- Needed: 50,000 a year of the palm-side lever for wire-stripping pliers. The forge hardens a piece once, throughout.
- Datum: pivot axis. The jaws point to −x, tips at −99.5 mm, and close on y = 0, this jaw at −y. From x = −59 to behind the pivot the partner fills z < 0.
- Pivot pin, fixed in the partner: 9.45 mm diameter up to z = 3.53, then a 12.5 mm head whose top must lie flush at z = 5.5. This lever turns on it without rocking.
- Partner's blade passes y = 0 by 1 mm. It has seven notches, from x = −53.2 to −30 mm, for solid wire of 22 to 10 AWG; this lever's must match them in place and size.
- Opening ends at 30°, where a flat on the partner's heel, 14.2 mm from the pivot axis, meets this lever's shoulder.
- Crimp line: 17° below +x. The partner has a nest of 2.9 mm radius centred on it at 18.5 mm; bare barrels must close to 1.5 mm. Its hollow for insulated terminals, 4.5 mm in radius and 1.2 mm deep from the line, lies at 25.4 mm and needs its like here.
- Partner's stop land: 29.5 mm along that line, 0.015 mm short of it. It must take over just after the tips meet.
- The palm presses with 400 N, 110 mm from the pivot, through a soft cushion that must not pull off.

This lever has to turn on a fixed pin, so the bore comes first. It is 9.5 mm, giving 0.05 mm of play. A 13.3 mm seat, 2 mm deep, sinks the head flush and leaves a 3.5 mm web under it, so 0.03 mm remains along the pin. Bore and seat are ground after hardening.

The body is 42CrMo4, drop forged and hardened to 50 HRC. With work held in the tips, a full squeeze puts up to 400 × 110 / 99.5 = 442 N on them, so the jaw deepens toward the pivot. Its blade edge has 60°; a 45° bevel would cut 2.3 mm further into the top of the 5.5 mm layer.

The crimp tooth reaches 1.4 mm past the crimp line, which leaves 1.5 mm above the nest's floor. Further back, a land 0.015 mm short of the line faces the partner's, so 0.03 mm remains when the tips touch.

The tang is slim and rounded. It swells by 0.7 mm all round at its end and has two 2.5 mm cross holes, to hold the cushion.

CAD program (FreeCAD, mm):

```python
"""Long half."""

import math
import FreeCAD as App
import Part
from FreeCAD import Vector

HALF = 5.5  # half the thickness, as ground
FORGED = 6.5  # the same as forged
DRAFT = 5
EDGE_R = 2
BOSS_R = 12.7
BOSS = (0, 0, BOSS_R)
SHANK_ANGLE = 17
SHOULDER, SHOULDER_R = 14.2, 1  # u at which the lap ends, and the radius at its foot
TIP = -99.5
NOSE_BACK = -59
RUN_OUT = 3  # radius from the nose down to the lap
JAW_STOCK, STOCK_R = 2.2, 1.5  # forged on the gripping side
JAW_ROOT = -28  # where the jaw's edges begin to round off
THROAT = (-15.5, JAW_STOCK + 3, -3)  # hollow between boss and jaw
NOSE_ROWS = [
    (-101.5, 2.3, 2, 1), (-91, 4, 3.4, 2), (-80.5, 5.4, 4.4, 2.9), (-70, 6.9, 5.1, 3.5), (-59.5, 8.4, 5.6, 3.4), (-49, 9.4, 6.1, 2.9), (-38.5, 10.1, 6.4, 2.5)]
NOSE_SET = 0.15  # degrees by which each gripping face falls away behind the tip, so that the tips meet first
TOOTH_PITCH, TOOTH_DEPTH, TEETH = 1.2, 0.35, 24
OVAL_X, OVAL_LENGTH, OVAL_DEPTH, OVAL_TEETH = -65, 8, 1.6, 7
BEVEL_FRONT, BLADE_BACK = NOSE_BACK + 0.5, -BOSS_R - 0.5
RELIEF_X, RELIEF_R, RELIEF_DEPTH = -56.3, 1.5, 0.9  # between nose and blade: the wheels run out here, and it eases the root of the smallest notch
OVERLAP = 1  # each edge passes the centre line by so much
BEVEL = 60  # of blade and notches, on both halves; steeper than 45 to keep the jaw's section
BEVEL_R = 1  # at the bevel's ends
EDGE_BACK = BLADE_BACK - BEVEL_R - 0.2
NOTCHES = [(-53.2, 0.64), (-50.2, 0.81), (-47, 1.02), (-43.5, 1.29), (-39.5, 1.63), (-35, 2.05), (-30, 2.59)]  # x, solid conductor of 22 to 10 AWG
WIRE_PLAY = 0.19  # of the conductor in its closed hole
NOTCH_FLARE = 15  # of each flank, to lead the wire in
ROOT_STOCK, WHEEL_R, RIM = 0.45, 8, 54  # a thin wheel hollows each notch's root to size and leaves a rim of this angle
WHEEL_AXIS = (0, WHEEL_R * math.sin(math.radians(RIM)) - OVERLAP, WHEEL_R * math.cos(math.radians(RIM)))  # a point on it; it runs along x
CRIMP_FRONT, CRIMP_END = 12.2, 35
CRIMP_WALL = 3.6
WEB_HALF = 3  # half the crimper's thickness
CRIMP_R, ROOT_R, LIP = 1.6, 0.5, 0.4  # radii: at the boss, at the foot of the walls, between the nests
BARE_U, NEST_R, CRIMP_HEIGHT = 18.5, 2.9, 1.5  # nest for bare terminals of 22 to 10 AWG
TOOTH_R = 0.8
TOOTH_V = CRIMP_HEIGHT - NEST_R + TOOTH_R
RIDGE_U, STOP_U, CRIMP_BACK = 21.9, 28.9, 30.4
SLEEVE_R, SLEEVE_HEIGHT = 4.5, 2.4  # its two hollows close to an oval
STOP_GAP, STOP_STOCK = 0.03, 0.15  # the ground lands meet just after the tips and take the rest of the squeeze
SLEEVE_STATION = [((RIDGE_U + STOP_U) / 2, SLEEVE_HEIGHT / 2 - SLEEVE_R, -SLEEVE_R), (STOP_U, LIP - STOP_STOCK, LIP), (CRIMP_BACK - LIP, LIP - STOP_STOCK, LIP),
                  (CRIMP_BACK + 1.1, CRIMP_WALL - 1, -1), (CRIMP_END, CRIMP_WALL, 0)]
BORE = 9.5
SEAT_D = 13.3
SEAT_DEPTH = 2
LEAD_IN = 0.3
GRIP_HALF_WIDTH = 8.5
TANG_ROOT, TANG_NECK, TANG_END = (5.8, 5.8, 2.5), (5.2, 4, 2.8), (4, 3.2, 2.5)  # half width, half thickness, edge radius
TANG_DOME, END_WALL = 4, 3.5
TANG_KNOB = 0.7  # the tang swells at its end and locks the grip on
PIN_D = 2.5  # two pins of the mould hold the tang's end, from below and from the far flank, and leave their holes in the grip
STEP, BLEND = 8, 4  # from section to section; sections over which tang and grip leave the shank's shape

SIDE = -1  # which way the shank turns from the jaw
# arcs of the forged outline: u, v, radius (negative: hollow)
SHANK = [BOSS, (15.2, -5.7, -3), (28.6, 1.2, 3), (34.7, 1.9, -3), (38.8, 8.1, 3), (36.9, 15, 6.2), (27.5, 17.8, -3), (11.6, 52.4, -40)]
# arcs of the crimping edge, likewise: the station for bare terminals, the one for insulated ones, the stop
CRIMPER = [
    (CRIMP_FRONT + 1, 1.3, -1), (BARE_U - 2, 1.8, -0.5), (BARE_U - 0.4, TOOTH_V, TOOTH_R), (BARE_U + 0.4, TOOTH_V, TOOTH_R), (BARE_U + 2, 1.5, -0.5),
    (RIDGE_U, 2 * LIP, LIP), *SLEEVE_STATION]
WALL = [(CRIMP_BACK, CRIMP_WALL), (CRIMP_END, CRIMP_WALL)]  # u and v of the wall beside the crimper, from where it leaves the straight
HANDLE = ((30, 10.6), 4.3, 106.2, 94)  # centre line: start, heading, radius, sweep to the right


def turned(arcs):
    """Arcs or points of the shank's frame, in x and y."""
    angle = math.radians(SIDE * SHANK_ANGLE)
    c, s = math.cos(angle), math.sin(angle)
    return [(u * c - v * s, u * s + v * c, *r) for u, v, *r in arcs]


def belt(arcs, z=0):
    """The outline round arcs (x, y, radius) that tangents join, counter-clockwise; a negative radius is hollow, 0 a corner."""
    tangents = []
    for (x0, y0, r0), (x1, y1, r1) in zip(arcs, arcs[1:] + arcs[:1]):
        way = math.atan2(y1 - y0, x1 - x0) - math.asin((r1 - r0) / math.hypot(x1 - x0, y1 - y0))
        out = Vector(math.sin(way), -math.cos(way), 0)
        tangents.append((way, Vector(x0, y0, z) + out * r0, Vector(x1, y1, z) + out * r1))
    edges = []
    for (way, start, end), (next_way, onward, _), (x, y, r) in zip(tangents, tangents[1:] + tangents[:1], arcs[1:] + arcs[:1]):
        edges.append(Part.LineSegment(start, end).toShape())
        if (onward - end).Length > 1e-6:
            turn = (next_way - way) % (2 * math.pi)
            if r < 0:
                turn -= 2 * math.pi
            middle = way + turn / 2
            edges.append(Part.Arc(end, Vector(x + r * math.sin(middle), y - r * math.cos(middle), z), onward).toShape())
    return Part.Wire(edges)


def prism(outline, low, high):
    """An outline drawn at z = 0, as a solid from low to high."""
    return Part.Face(outline).extrude(Vector(0, 0, high - low)).translated(Vector(0, 0, low))


def edges_at(shape, z):
    """The edges of a shape that lie at height z."""
    return [e for e in shape.Edges if all(abs(v.Z - z) < 1e-4 for v in e.Vertexes)]


def across(origin, c, s):
    """The plane through origin whose normal is (c, s, 0), with its y upwards."""
    return App.Placement(origin, App.Rotation(Vector(-s, c, 0), Vector(0, 0, 1), Vector(c, s, 0), "ZXY"))


def section(plane, right, left, half, right_r, left_r, draft):
    """A rounded section whose flanks lean in from the parting line."""
    lean = math.radians(draft)
    right_x, left_x = (
        width - (half - r) * math.tan(lean) - r / math.cos(lean) for width, r in ((right, right_r), (left, left_r)))
    wire = belt([
        (left, 0, 0), (left_x, half - left_r, left_r), (-right_x, half - right_r, right_r),
        (-right, 0, 0), (-right_x, right_r - half, right_r), (left_x, left_r - half, left_r)])
    wire.Placement = plane
    return wire


def loft(wires):
    """A smooth solid through wires."""
    return Part.makeLoft(wires, True, False, False, 8)


def stations(first, short):
    """Planes across the handle at even steps, from first along its centre line to short of its end."""
    start, heading, radius, sweep = HANDLE
    x, y = turned([start])[0]
    way = math.radians(heading + SIDE * SHANK_ANGLE)
    length = radius * math.radians(sweep)
    count = round(length / STEP)
    planes = []
    for k in range(count + 1):
        angle = way - (first + (length - short - first) * k / count) / radius
        c, s = math.cos(angle), math.sin(angle)
        origin = Vector(x + radius * (math.sin(way) - s), y + radius * (c - math.cos(way)), 0)
        planes.append(across(origin, c, s))
    return planes


def mix(a, b, share):
    return a + (b - a) * share


def bar(planes, rows, dome, draft):
    """A smooth bar through rows (right, left, half thickness, edge radius), one on each plane, with a domed end."""
    wires = [section(plane, *row, row[-1], draft) for plane, row in zip(planes, rows)]
    end, last = wires[-1:], planes[-1]
    for angle in map(math.radians, (20, 40, 58, 73, 85)):
        row = [size * math.cos(angle) ** 0.75 for size in rows[-1]]
        plane = App.Placement(last.multVec(Vector(0, 0, dome * math.sin(angle))), last.Rotation)
        end.append(section(plane, *row, row[-1], draft))
    return loft(wires).fuse(loft(end))


def tang():
    planes, rows = stations(STEP / 2, END_WALL + TANG_DOME), []
    for k in range(len(planes)):
        neck, along = min(k / BLEND, 1), max(k - BLEND, 0) / (len(planes) - 1 - BLEND)
        width, thick, radius = (mix(mix(a, b, neck * (2 - neck)), c, along) for a, b, c in zip(TANG_ROOT, TANG_NECK, TANG_END))
        rows.append((width, width, thick, radius))
    rows[-1] = [size + TANG_KNOB for size in rows[-1]]
    return bar(planes, rows, TANG_DOME, DRAFT)


def pins():
    """The holes of the mould's two pins, through the tang's centre line."""
    planes = stations(STEP / 2, END_WALL + TANG_DOME)
    holes = []
    for plane, way in ((planes[-4], Vector(0, 0, 1)), (planes[-3], Vector(1, 0, 0))):
        holes.append(Part.makeCylinder(PIN_D / 2, 2 * GRIP_HALF_WIDTH, plane.Base - way * GRIP_HALF_WIDTH, way))
    return holes


def forging():
    """Jaw, boss, shank and tang at full thickness."""
    jaw_x, jaw_width = NOSE_ROWS[-1][:2]
    jaw = (jaw_x, (JAW_STOCK - jaw_width) / 2, (JAW_STOCK + jaw_width) / 2)
    arcs = [jaw, *turned(SHANK), BOSS, THROAT]
    lean = FORGED * math.tan(math.radians(DRAFT))
    upper = Part.makeLoft([belt(arcs), belt([(x, y, r - lean) for x, y, r in arcs], FORGED)], True, True)
    upper = upper.makeFillet(EDGE_R, edges_at(upper, FORGED))
    body = upper.fuse(upper.mirror(Vector(0, 0, 0), Vector(0, 0, 1)))
    body = body.common(Part.makeBox(200, 200, 200, Vector(JAW_ROOT, -100, -100)))
    root = min(body.Faces, key=lambda f: f.CenterOfMass.x).OuterWire
    nose = [section(across(Vector(x, 0, 0), 1, 0), w, JAW_STOCK, h, r, min(r, STOCK_R), DRAFT) for x, w, h, r in NOSE_ROWS]
    return body.fuse(loft([*nose, root])).fuse(tang())


def nose_room():
    """What is taken from the gripping side: the tip's end, serrations, the toothed oval, the relief and the blade's edge."""
    clear, points = JAW_STOCK + 2, [(TIP, 0)]
    for k in range(1, TEETH + 1):
        x = TIP + (k + 0.25) * TOOTH_PITCH
        points += [(x - TOOTH_DEPTH, 0), (x, -TOOTH_DEPTH), (x + TOOTH_DEPTH, 0)]
    radius = (OVAL_LENGTH**2 / 4 + OVAL_DEPTH**2) / (2 * OVAL_DEPTH)
    span = math.asin(OVAL_LENGTH / 2 / radius)
    points.append((OVAL_X - OVAL_LENGTH / 2, 0))
    for k in range(1, 2 * OVAL_TEETH):
        angle, reach = span * (k / OVAL_TEETH - 1), radius + k % 2 * TOOTH_DEPTH
        points.append((OVAL_X + reach * math.sin(angle), radius - OVAL_DEPTH - reach * math.cos(angle)))
    points += [(OVAL_X + OVAL_LENGTH / 2, 0), (RELIEF_X, 0)]
    gripping = [(x, y - (x - TIP) * math.tan(math.radians(NOSE_SET))) for x, y in points]
    outline = [(TIP - 3, clear), (TIP - 3, -clear), (TIP, -clear), *gripping, (RELIEF_X, OVERLAP), (EDGE_BACK, OVERLAP), (EDGE_BACK, clear)]
    relief = Part.makeCylinder(RELIEF_R, 2 * FORGED, Vector(RELIEF_X, RELIEF_R - RELIEF_DEPTH, -FORGED))
    polygon = Part.makePolygon([Vector(x, y, 0) for x, y in outline + outline[:1]])
    return prism(polygon, -FORGED, FORGED).fuse(relief)


def notch(x, wire):
    """A stripping notch in the lap face, short of its size: a round root, and flanks that flare to beyond the blade's edge."""
    radius, flare, out = (wire + WIRE_PLAY) / 2, math.radians(NOTCH_FLARE), 2 * OVERLAP
    mouth = radius / math.cos(flare) + (out - ROOT_STOCK) * math.tan(flare)
    return belt([(x - mouth, out, 0), (x, ROOT_STOCK, radius), (x + mouth, out, 0)])


def crimp_room(arcs):
    """What is taken from the shank's inner side, up to an edge of arcs."""
    corners = [(CRIMP_END, -2 * CRIMP_WALL, 0), (CRIMP_FRONT, -2 * CRIMP_WALL, 0)]
    return belt([(x, y, -r) for x, y, r in turned(arcs + corners)][::-1])


def lap_outline():
    """The lap runs from the back of the nose to the shoulder."""
    wide = 2 * BOSS_R
    return belt([(NOSE_BACK, wide, 0), (NOSE_BACK, -wide, 0), *turned([(SHOULDER, -wide, 0), (SHOULDER, wide, 0)])])


def machined():
    """The forging with its faces, lap, blade, teeth and crimper cut."""
    up_bevel = Vector(0, -math.cos(math.radians(BEVEL)), math.sin(math.radians(BEVEL)))
    lap = prism(lap_outline(), -FORGED, 0)
    lap = lap.makeFillet(SHOULDER_R, [max(edges_at(lap, 0), key=lambda e: e.CenterOfMass.x)])
    lap = lap.makeFillet(RUN_OUT, [min(edges_at(lap, 0), key=lambda e: e.CenterOfMass.x)])
    # the crimper is thinner than the shank
    wall = [(CRIMP_FRONT + CRIMP_R, CRIMP_WALL - CRIMP_R, -CRIMP_R), *((u, v, 0) for u, v in WALL)]
    relief = prism(crimp_room(wall), 0, FORGED).removeSplitter()
    relief = relief.makeFillet(ROOT_R, edges_at(relief, 0))
    upper_relief = relief.translated(Vector(0, 0, WEB_HALF))
    lower_relief = relief.mirror(Vector(0, 0, 0), Vector(0, 0, 1)).translated(Vector(0, 0, -WEB_HALF))
    bevel = Part.makeBox(BLADE_BACK - BEVEL_FRONT, 2 * FORGED, 4 * FORGED, Vector(0, 0, -2 * FORGED))
    bevel = bevel.makeFillet(BEVEL_R, [e for e in bevel.Edges if e.BoundBox.ZLength > FORGED])
    bevel = bevel.rotated(Vector(0, 0, 0), Vector(1, 0, 0), 90 - BEVEL).translated(Vector(BEVEL_FRONT, OVERLAP, 0))
    body = forging().common(Part.makeBox(400, 400, 2 * HALF, Vector(-200, -200, -HALF)))
    body = body.cut(lap).cut(bevel).cut(nose_room())
    for x, wire in NOTCHES:
        # they run up the bevel
        flanks = Part.Face(notch(x, wire)).extrude(up_bevel * (2 * FORGED))
        # their ground roots, which close to round holes
        radius = (wire + WIRE_PLAY) / 2
        slot = Part.Face(belt([(x, 0, radius), (x, 2 * OVERLAP, radius)]))
        root = slot.revolve(Vector(*WHEEL_AXIS), Vector(-1, 0, 0), 60)
        body = body.cut(flanks).cut(root)
    body = body.cut(prism(crimp_room(CRIMPER), -FORGED, FORGED))
    body = body.cut(upper_relief).cut(lower_relief)
    # land of the stop
    land = Part.makeBox(2 * (CRIMP_END - STOP_U), 1, 2 * FORGED, Vector(2 * STOP_U - CRIMP_END, STOP_GAP / 2 - 1, -FORGED))
    body = body.cut(land.rotated(Vector(0, 0, 0), Vector(0, 0, 1), SIDE * SHANK_ANGLE))
    for pin in pins():
        body = body.cut(pin)
    return body


def make_long_half():
    seat = HALF - SEAT_DEPTH
    profile = [
        (0, -FORGED), (BORE / 2, -FORGED), (BORE / 2, seat - LEAD_IN), (BORE / 2 + LEAD_IN, seat),
        (SEAT_D / 2, seat), (SEAT_D / 2, FORGED), (0, FORGED), (0, -FORGED)]
    bore = Part.Face(Part.makePolygon([Vector(r, 0, z) for r, z in profile])).revolve(Vector(0, 0, 0), Vector(0, 0, 1), 360)
    return machined().cut(bore).removeSplitter()


result = make_long_half()
Part.show(result)
```
